This housing holds the right-hand gear train of a tracked robot. Datum: the output axis; y rear, z up, depth outward from the cover joint.

- Cover: depth 0, with four 2.2 mm tapping screws at y = -36.8 and 10.3, z = -9.8 and 8.8.
- Gears: tip radius 7.1 at (-21.9, -8.8), 9.8 at (-13, 0), 10.3 at (0, 0). The first two turn on 2 mm pins reaching depth 12.4; the motor's face, at depth -1.8, stops their inner ends.
- Output bush: 8 mm outside, 4 mm long, ending at depth 19.3; it takes about 50 N.
- Drive wheel: its hub turns at depth 19.6, 0.3 mm beyond the bush, and keeps the bush in.
- Motor plate: depth 17.3, with M4 screws at (-20, 0) and (-12, 8). Its edge passes 6.4 mm from the output axis.
- Beam: underside at z = 12. M4 screws come down through it at y = -20 and -4, depth 13.3, and enter 8.5 mm.
- Floor: z = -30.7; keep 8 mm clear.

Stall torque is 0.39 N m. Pupils refit the M4 screws often. Make 20,000 a year.

Bush, pins and repeated M4 screws all need a stiff material that holds a press fit, so the case is moulded in nylon with 30 % glass. It is an open tub with 1.3 mm walls and a 2 mm floor, closed by the cover.

The lower edge is at z = -13, but the first gear reaches down to -15.9. A bulge of 17.8 mm radius gives it about 0.4 mm of room and still leaves 12.9 mm to the floor. The top is flat, without draft, and bears on the beam.

Plain plastic threads would wear out, so all four M4 positions have 5 mm holes for heat-set inserts. The two in the top wall lie across the opening direction and need the tool's one slide. Pin holes are blind, so the pins can't move outward. The bush seats against a shoulder, in a boss that stands 2 mm proud and passes the motor plate's edge with 0.7 mm to spare. Two blind 4.2 mm sockets face outward.

CAD program (FreeCAD, mm):

```python
"""Right gear case. Origin on the output axis at the cover joint: X is the brief's y, Z its depth, and Y points down.
The left case, which is drawn first and then mirrored, has Y up."""

import math
import FreeCAD as App
import Part
from FreeCAD import Vector

GRID = 8
HOLE = 4.2  # clearance for M4
DRAFT, ROOT_R = 1, 0.5  # mouldings
WHEEL_R = 28
WHEELBASE = 108
BAND = 1.7
TREAD = 1
AXLE_Z = WHEEL_R + BAND + TREAD
BEAM = 8
BEAM_X = 40
BEAM_Z = AXLE_Z + 2 * GRID
BEAM_LOW = BEAM_Z - BEAM / 2
BEAM_OUT = BEAM_X + BEAM / 2
BEAM_IN = BEAM_X - BEAM / 2
FENDER_SCREWS_Y = (88, 104)
MODULE = 0.5
PINION_TEETH, FIRST_TEETH, SECOND_TEETH, OUTPUT_TEETH, SMALL_TEETH = 9, 27, 38, 40, 12
MOTOR_AT = Vector(-20, 0, 0)
SECOND_AT = Vector(-MODULE * (SMALL_TEETH + OUTPUT_TEETH) / 2, 0, 0)
FIRST_SPAN, SECOND_SPAN = MODULE * (PINION_TEETH + FIRST_TEETH) / 2, MODULE * (SMALL_TEETH + SECOND_TEETH) / 2
PIN_SPAN = (SECOND_AT - MOTOR_AT).Length
FIRST_ANGLE = -math.acos((FIRST_SPAN**2 + PIN_SPAN**2 - SECOND_SPAN**2) / (2 * FIRST_SPAN * PIN_SPAN))
FIRST_AT = MOTOR_AT + Vector(FIRST_SPAN * math.cos(FIRST_ANGLE), FIRST_SPAN * math.sin(FIRST_ANGLE), 0)
CASE_X = 26.7
CASE_FLOOR = 2
CASE_WALL = 1.3
CASE_DEPTH = BEAM_OUT - CASE_X
CASE_U, CASE_V, CASE_BULGE_R = (-40, 13.5), (-13, BEAM_LOW - AXLE_Z), 17.8
CASE_SCREWS = [(u, v) for u in (-36.8, 10.3) for v in (-9.8, 8.8)]
CASE_MOUNTS = [(-20, 0), (-12, 8)]
CASE_SOCKETS, SOCKET_L = [(-28, -8), (-28, 8)], 4  # spare holes on the grid
INSERT_D, INSERT_L, LUG_DEPTH, PILOT_L = 5, 6, 9.1, 8.5
FIRST_W = 2
SECOND_W = 2.4
SMALL_W = 2.9
OUTPUT_GEAR_W = 3.2
GEAR_PLAY = 0.2
FIRST_X = 27.3
SECOND_X = 29.9
OUTPUT_GEAR_X = 32.5
FIRST_L, SECOND_L = FIRST_W + SMALL_W, SECOND_W + SMALL_W
PIN_D = 2
PIN_L = 14
PIN_X = 25.1
SHAFT_D = 6
LIGHT_PRESS = 0.02
SEAT_PRESS = 0.06
OUTER_BUSH_D = 8
OUTER_BUSH_L = 4
OUTER_BUSH_X = 42


def slope(degrees):
    return math.tan(math.radians(degrees))


def pillar(d, z0, z1, at=((0, 0),), draft=DRAFT):
    """Round bosses or cored holes that are d across at their tip z1 and widen toward their root z0."""
    height, axis = abs(z1 - z0), Vector(0, 0, 1 if z1 > z0 else -1)
    root = d / 2 + height * slope(draft)
    if draft:
        return [Part.makeCone(root, d / 2, height, Vector(x, y, z0), axis) for x, y in at]
    return [Part.makeCylinder(d / 2, height, Vector(x, y, z0), axis) for x, y in at]


def bore(d, z0, z1, at=((0, 0),), draft=0):
    return pillar(d, z0, z1, at, draft)


def rib(x0, x1, y0, y1, z0, z1):
    """Rectangular boss with its full size at the root z0 and draft toward its tip z1."""
    wires = []
    for z, i in ((z0, 0), (z1, abs(z1 - z0) * slope(DRAFT))):
        a, b, c, d = x0 + i, x1 - i, y0 + i, y1 - i
        wires.append(Part.makePolygon([Vector(a, c, z), Vector(b, c, z), Vector(b, d, z), Vector(a, d, z), Vector(a, c, z)]))
    return Part.makeLoft(wires, True, True)


def corner_arcs(x0, x1, y0, y1, r):
    """Start, middle and end points of a rectangle's four rounded corners."""
    k = r * (1 - math.sqrt(0.5))
    return [
        (Vector(x1 - r, y0, 0), Vector(x1 - k, y0 + k, 0), Vector(x1, y0 + r, 0)),
        (Vector(x1, y1 - r, 0), Vector(x1 - k, y1 - k, 0), Vector(x1 - r, y1, 0)),
        (Vector(x0 + r, y1, 0), Vector(x0 + k, y1 - k, 0), Vector(x0, y1 - r, 0)),
        (Vector(x0, y0 + r, 0), Vector(x0 + k, y0 + k, 0), Vector(x0 + r, y0, 0)),
    ]


def arc_wire(arcs, z):
    """Closed wire at height z through the arcs, with straight lines between them."""
    up, edges = Vector(0, 0, z), []
    last = arcs[-1][2]
    for start, middle, end in arcs:
        if (start - last).Length > 1e-6:
            edges.append(Part.LineSegment(last + up, start + up).toShape())
        edges.append(Part.Arc(start + up, middle + up, end + up).toShape())
        last = end
    return Part.Wire(edges)


def case_outline(z, inset=0.0, higher=0.0, blend=0.0):
    """blend is the radius where the straight low side meets the bulge."""
    (front, rear), (low, top) = CASE_U, CASE_V
    front, rear, low, top, r = front + inset, rear - inset, low + inset, top - inset + higher, CASE_BULGE_R - inset
    reach = math.sqrt((r + blend) ** 2 - (low - blend) ** 2)
    sides = []
    for side in (-1, 1):
        centre = Vector(MOTOR_AT.x + side * reach, low - blend, 0)
        inward = (MOTOR_AT - centre) * (1 / (r + blend))
        between = inward + Vector(0, 1, 0)
        between = between * (1 / between.Length)
        sides.append((Vector(centre.x, low, 0), centre + between * blend, centre + inward * blend))
    start, end = sides
    arcs = corner_arcs(front, rear, low, top, 2.6 - inset)
    if blend:
        arcs.append(start)
    arcs.append((start[2], Vector(MOTOR_AT.x, -r, 0), end[2]))
    if blend:
        arcs.append((end[2], end[1], end[0]))
    return arc_wire(arcs, z)


GEAR_PINS = [(p.x, p.y) for p in (FIRST_AT, SECOND_AT)]
CASE_LUGS_U = [y - WHEELBASE for y in FENDER_SCREWS_Y]


def make_left_gear_case():
    """z = 0 is the open side, toward the motor."""
    floor, bosses, lean = CASE_DEPTH - CASE_FLOOR, BEAM_IN - CASE_X, CASE_DEPTH * slope(0.6)
    bush, top = OUTER_BUSH_X - CASE_X, CASE_V[1]
    mouth_z = bush + OUTER_BUSH_L
    case = Part.makeLoft([case_outline(0, 0, 0.4), case_outline(CASE_DEPTH, lean, 0.4)], True, True)
    case = case.cut(Part.makeBox(CASE_U[1] - CASE_U[0], 1, CASE_DEPTH, Vector(CASE_U[0], top, 0)))

    # the room, with a blend round its floor
    taper, edge_r = floor * slope(0.6), 0.02
    room = Part.makeLoft(
        [case_outline(0, CASE_WALL, 0, edge_r), case_outline(floor, CASE_WALL + taper, 0, edge_r + taper)], True, True
    )
    room = room.makeFillet(ROOT_R, [e for e in room.Edges if e.CenterOfMass.z > floor - 0.01])
    case = case.cut(room)

    solids = []
    for u, v in CASE_SCREWS:
        wires = []
        for z, grow in ((0, 0), (floor, taper)):
            half = 2.4 + grow
            wires.append(arc_wire(corner_arcs(u - half, u + half, v - half, v + half, 1.5 + grow), z))
        solids.append(Part.makeLoft(wires, True, True))
    solids += pillar(GRID - 0.4, floor, bosses, CASE_MOUNTS)
    for u in CASE_LUGS_U:
        solids.append(rib(u - (GRID + 0.6) / 2, u + (GRID + 0.6) / 2, top - 10.6, top - 0.6, floor, bosses))
    u = SECOND_AT.x - 2.5
    solids.append(rib(u - 2, u + 2, 1 - 2.2, 1 + 2.2, floor, bosses))
    u = CASE_MOUNTS[1][0] - 3
    solids.append(rib(u - 2, u + 2, top - 4.6, top - 0.6, floor, bosses))
    solids += pillar(GRID - 1, floor, floor - SOCKET_L + 0.5, CASE_SOCKETS)
    for u, v in CASE_SOCKETS:
        solids.append(rib(u + GRID / 2 - 2, u + GRID / 2 + 2, v - 1.2, v + 1.2, floor, floor - SOCKET_L + 0.5))
    solids += pillar(4.6, floor, FIRST_X + FIRST_L + GEAR_PLAY - CASE_X, GEAR_PINS[:1])
    solids += pillar(4.6, floor, SECOND_X + SECOND_L + GEAR_PLAY - CASE_X, GEAR_PINS[1:])
    solids += pillar(OUTER_BUSH_D + 2, floor, OUTPUT_GEAR_X + OUTPUT_GEAR_W + GEAR_PLAY - CASE_X)
    solids += pillar(OUTER_BUSH_D + 3.2, CASE_DEPTH, mouth_z)
    for solid in solids:
        case = case.fuse(solid)
    case = case.removeSplitter()

    holes = bore(SHAFT_D + 0.4, 0, bush, draft=0.5)
    holes += bore(OUTER_BUSH_D - SEAT_PRESS, bush, mouth_z)  # the bush is shut in between this shoulder and the wheel's hub
    holes += bore(OUTER_BUSH_D - SEAT_PRESS, mouth_z, mouth_z - 0.3, draft=45)
    holes += bore(PIN_D - LIGHT_PRESS, 0, PIN_X + PIN_L - CASE_X, GEAR_PINS)  # the pins are shut in between these floors and the motor's face
    holes += bore(1.7, 0, PILOT_L, CASE_SCREWS, 0.5)
    holes += bore(HOLE, CASE_DEPTH, CASE_DEPTH - SOCKET_L, CASE_SOCKETS, DRAFT)
    holes += bore(INSERT_D, CASE_DEPTH - INSERT_L - 0.5, CASE_DEPTH, CASE_MOUNTS)
    holes += bore(HOLE, bosses, CASE_DEPTH, CASE_MOUNTS)
    down = Vector(0, -1, 0)
    for u in CASE_LUGS_U:  # inserts and tips of the M4 screws that come down through the beam
        mouth = Vector(u, top, BEAM_X - CASE_X)
        holes.append(Part.makeCylinder(INSERT_D / 2, INSERT_L + 0.5, mouth, down))
        holes.append(Part.makeCylinder(HOLE / 2, LUG_DEPTH - 0.5, mouth, down))
        holes.append(Part.makeCone(HOLE / 2, HOLE / 2 - 0.5, 0.5, mouth + down * (LUG_DEPTH - 0.5), down))
    for hole in holes:
        case = case.cut(hole)
    return case.removeSplitter()


result = make_left_gear_case().mirror(Vector(0, 0, 0), Vector(0, 1, 0))
Part.show(result)
```
